- Turn a servo's position sensor with its output gear, without any angular play, while the gear shifts slightly sideways and 0.2 mm endways.
- Datum: the roof of a blind socket in the gear, depths measured downward on the common axis.
- Socket: 3.9 x 4.8 mm, corner radius 0.7, 5.5 mm deep, open below, acetal.
- Sensor shaft: brass, Ø2.5, comes up from below and ends at depth 3.0. Two flats, 1.6 mm apart, run from there to depth 5.9, parallel to the socket's long sides.
- The sensor needs at most 1 mN m to turn. Its shaft must not carry the gear's side loads.
- Swings of up to 90° each way for the life of the servo, near grease.
- It goes in from below, before the shaft. 100,000 a year.

Zero play together with freedom to shift calls for a spring, so the part is a four-legged clip of 0.25 mm phosphor bronze, blanked as a cross and folded down. The bronze is springy, bends without cracking at a 0.5 mm radius and resists corrosion.

Two jaws, 2.4 mm wide, lean inward by 15 degrees and grip the shaft's flats. Two wings, 1.8 mm wide, lean outward by 8 degrees and press on the socket's short ends. Left free, each leg would stand 0.17 mm into its mate. Nearly half of that goes into bending the clip's back, so I estimate 1.1 N at each jaw and 0.9 N at each wing, to be tested.

The wings set the torque before anything lifts: 2 x 0.9 N x 0.9 mm = 1.6 mN m, 1.6 times what the sensor takes at most. Beyond the flats' pressure nothing ties the shaft to the gear, so the legs yield to side and end movement.

The tips are turned away, to 30 degrees from upright, so that shaft and socket slide in without catching.

The model, in CadQuery:

```python
"""Drive plate. A spring clip, its back on z = 0: two jaws grip the potentiometer's flats, and two wings press on the ends of the gear's socket.
It passes rotation without play, and yields to side and end float."""

import math
import cadquery as cq

JAW_W, JAW_LEAN = 2.4, -15  # lean: outward from upright, in degrees
WING_W, WING_LEAN = 1.8, 8
DRIVE_T, DRIVE_BEND_R, DRIVE_RELIEF, LEG_L, TIP_L, TIP_ANGLE = 0.25, 0.5, 0.15, 3.4, 0.5, 30


def leg_bends(lean):
    """The bend at a leg's root and the one at its tip, in degrees; inward counts positive."""
    return 90 - lean, lean + math.copysign(TIP_ANGLE, lean)


def bend_chord(start, end):
    """The step across a bend, from one heading to the next, with the metal on the right."""
    radius = DRIVE_BEND_R + (DRIVE_T if end < start else 0)
    chord = 2 * radius * math.sin(math.radians(abs(end - start) / 2))
    heading = math.radians((start + end) / 2)
    return chord * math.cos(heading), chord * math.sin(heading)


def leg_section(lean, root, plane):
    """From the middle of the plate's back, out to root and down one leg."""
    root_bend, tip_bend = leg_bends(lean)
    down = -root_bend
    tip = down - tip_bend
    return (
        cq.Workplane(plane)
        .lineTo(root, 0)
        .tangentArcPoint(bend_chord(0, down))
        .polarLine(LEG_L, down)
        .tangentArcPoint(bend_chord(down, tip))
        .polarLine(TIP_L, tip)
        .polarLine(DRIVE_T, tip - 90)
        .polarLine(TIP_L, tip - 180)
        .tangentArcPoint(bend_chord(tip - 180, down - 180))
        .polarLine(LEG_L, down - 180)
        .tangentArcPoint(bend_chord(down - 180, -180))
        .lineTo(0, -DRIVE_T)
        .close()
    )


def leg_pair(width, lean, other_width, plane):
    """Two opposite legs and the strip of the back that joins them."""
    half = leg_section(lean, other_width / 2 + DRIVE_RELIEF, plane).extrude(width / 2, both=True)
    return half.union(half.rotate((0, 0, 0), (0, 0, 1), 180))


jaws = leg_pair(JAW_W, JAW_LEAN, WING_W, "XZ")
wings = leg_pair(WING_W, WING_LEAN, JAW_W, "YZ")
plate = jaws.union(wings)
result = plate.edges("|Z").fillet(DRIVE_T / 2)
```
